The cover closes the sensor chamber at the back of a servo motor and comes off for service. Datum: the housing's rear face and the shaft axis, in mm, y up, x to the left as seen from behind.

- The housing's face is about 55 wide, from about y −32 to +27.5, with M3 threads at (−24, 24) and (24, −23).
- A sponge gasket 1.2 thick lies between, with a notch 7.2 wide at each screw: from y 22.4 up to the edge at the upper one, from x 22.4 out to the edge at the lower. It is to be squeezed to 0.8, no further, however hard the screws are tightened.
- The turning shaft end, 6 across, stands 3 behind the datum. A lock nut 10 across flats ends 2 behind it.
- The chamber's lower corners are at x ±21, y −27.8. At the top the housing is solid where |x| > 15 and y > 20.8, but for the cover's thread and two screw wells 5.8 across at (±15, 23.3).
- It must go on one way up only.
- Dust and water jets.
- 2,000 a year for four years.

Stops, ribs and a raised centre all form in one shot of A380, and only the two 3.4 mm screw holes are drilled afterwards.

The plate is 3 mm thick. A flat plate would touch the shaft: its inner face lies 0.8 mm behind the housing, and the shaft end stands 3 mm behind it. So the centre bulges, 45.5 mm across and 3.7 high with a 2.5 mm wall. Its inner floor is 4.2 mm beyond the plate's inner face, which leaves 2 mm to the shaft end.

Pads 0.8 mm high at the screws meet the housing and set the gasket's squeeze, so it does not depend on the screws' torque.

Two ribs 2.8 mm high at x ±19.5 enter the chamber's lower corners. With the cover upside down they strike the solid upper corners. The outer walls have 3° of draft.

CAD program (build123d, mm):

```python
"""Rear cover.

Z is 0 at the plate's inner face, 0.8 behind the housing's rear face, and points into the housing; Y is up.
"""

import functools
import math
from build123d import *

SIDE = 55
HOUSING_DROP = 4.5
GASKET_GAP = 0.8
STOP_IN, STOP_L, STOP_W, STOP_HEADINGS = 1.4, 4.4, 6, (90, 0)  # pads under the cover screws limit the squeeze
RIB_AT, RIB_W, RIB_L, RIB_H = (19.5, -25), 2, 4.8, 2.8  # two ribs enter the chamber's lower corners, so the cover seats one way only
COVER_T, BULGE_D, BULGE_H, BULGE_WALL = 3, 45.5, 3.7, 2.5
CAST_R = 0.6
COVER_SCREWS = [(-24, 24), (24, -23)]
CLEAR = {2.5: 2.9, 3: 3.4}  # clearance holes


def rims(part, *places):
    """The part's circles about Z that lie nearest to these (radius, height) places."""
    circles = [e for e in part.edges().filter_by(GeomType.CIRCLE) if math.hypot(e.arc_center.X, e.arc_center.Y) < 0.01]
    return [min(circles, key=lambda e: math.hypot(e.radius - r, e.arc_center.Z - z)) for r, z in places]


def back_outline(grow=0, drop=0):
    """Outline of rear housing, gasket and cover."""
    with BuildSketch() as outline:
        with Locations((0, -(HOUSING_DROP + drop) / 2)):
            RectangleRounded(SIDE + 2 * grow, SIDE + HOUSING_DROP + drop + 2 * grow, 1 + grow)
    return outline.sketch


STOPS = [Location(at, heading) * Pos(-STOP_IN, 0) for at, heading in zip(COVER_SCREWS, STOP_HEADINGS)]


@functools.cache
def rear_cover_casting():
    with BuildPart() as casting:
        extrude(back_outline(0.1), amount=-COVER_T, taper=3)
        with BuildSketch(Plane.XY.offset(GASKET_GAP)):
            with Locations(*STOPS):
                RectangleRounded(STOP_L, STOP_W, 1, align=(Align.MIN, Align.CENTER))
        extrude(amount=-GASKET_GAP, taper=-5)
        with BuildSketch():
            with Locations(*[(side * RIB_AT[0], RIB_AT[1]) for side in (-1, 1)]):
                SlotOverall(RIB_L, RIB_W, rotation=90)
        extrude(amount=RIB_H, taper=5)
        with BuildSketch(Plane.XY.offset(-COVER_T)):
            Circle(BULGE_D / 2 + 0.1)
        extrude(amount=-BULGE_H, taper=3)
        fillet(rims(casting, (BULGE_D / 2, -COVER_T - BULGE_H), (BULGE_D / 2, -COVER_T)), CAST_R)
        with BuildSketch():
            Circle(BULGE_D / 2 - BULGE_WALL)
        extrude(amount=BULGE_WALL - COVER_T - BULGE_H, taper=5, mode=Mode.SUBTRACT)
        fillet(rims(casting, (BULGE_D / 2 - BULGE_WALL, BULGE_WALL - COVER_T - BULGE_H)), 1)
    return casting.part


with BuildPart() as cover:
    add(rear_cover_casting())
    with Locations(*COVER_SCREWS):
        Hole(CLEAR[3] / 2, COVER_T)

result = cover.part
```
